In a book scanner the camera lies with its base against an upright pad, lens down, and a 1/4-20 screw pulls it on. Measure from the screw's axis. The screw is 34.9 mm long under its head and passes first through a 20 mm sleeve, 15 mm across, that bears on the pad's rear. A 1.5 mm cork sheet, 100 x 32 mm, covers the front. The thread must enter the camera by more than 4 mm but no more than 5. The camera's back is 19 mm above the axis, and a stop bar 100 mm long and 10 mm high, fixed to the pad's front, lies against it; the screw needs 4 mm of vertical shift to bring them together. Behind is a block of 100 x 32 mm. The camera weighs up to 1 kg. Twenty pads a year, used indoors.

Thickness is the size that counts. The screw leaves 34.9 - 20 - 1.5 = 13.4 mm for pad and thread together, so a 9 mm pad lets it enter by 4.4 mm. A sheet 0.4 mm thin still gives 4.8 mm, under the limit of 5. Plywood that measures 8.6 to 9.3 mm therefore fits as it comes, cut by laser.

The pad is 100 mm wide, like the cork and the block. It starts 16 mm below the axis, flush with both, and rises to 29 mm above it, so the whole 10 mm stop bar has wood behind it from 19 mm up.

The screw's slot is 6.6 mm wide, close to the 6.35 mm thread, and 10.6 mm high, which gives the 4 mm of shift. The sleeve is 15 mm across, so it bears on wood at both sides of the slot wherever the screw stands. Corners have 3 mm radii.

The part in build123d (millimetres):

```python
"""Camera pad."""

from build123d import *

T = 9  # beech-faced plywood, left bare; T is the sheet as measured
M6_HOLE = 6.6
PAD_W = 100
PAD_H = 32
LEDGE_H = 10
CAMERA_SHIFT = 4
CAMERA_D = 38


def span(u0, u1, v0, v1, mode=Mode.ADD):
    with Locations((u0, v0)):
        Rectangle(u1 - u0, v1 - v0, align=Align.MIN, mode=mode)


def screw_slot(d, z=0):
    """Lets the camera screw move up and down."""
    with Locations((0, z)):
        SlotCenterToCenter(CAMERA_SHIFT, d, rotation=90, mode=Mode.SUBTRACT)


with BuildPart() as pad:
    with BuildSketch() as s:
        span(-PAD_W / 2, PAD_W / 2, -PAD_H / 2, CAMERA_D / 2 + LEDGE_H)
        fillet(s.vertices(), 3)
        screw_slot(M6_HOLE)
    extrude(amount=T)

result = pad.part
```
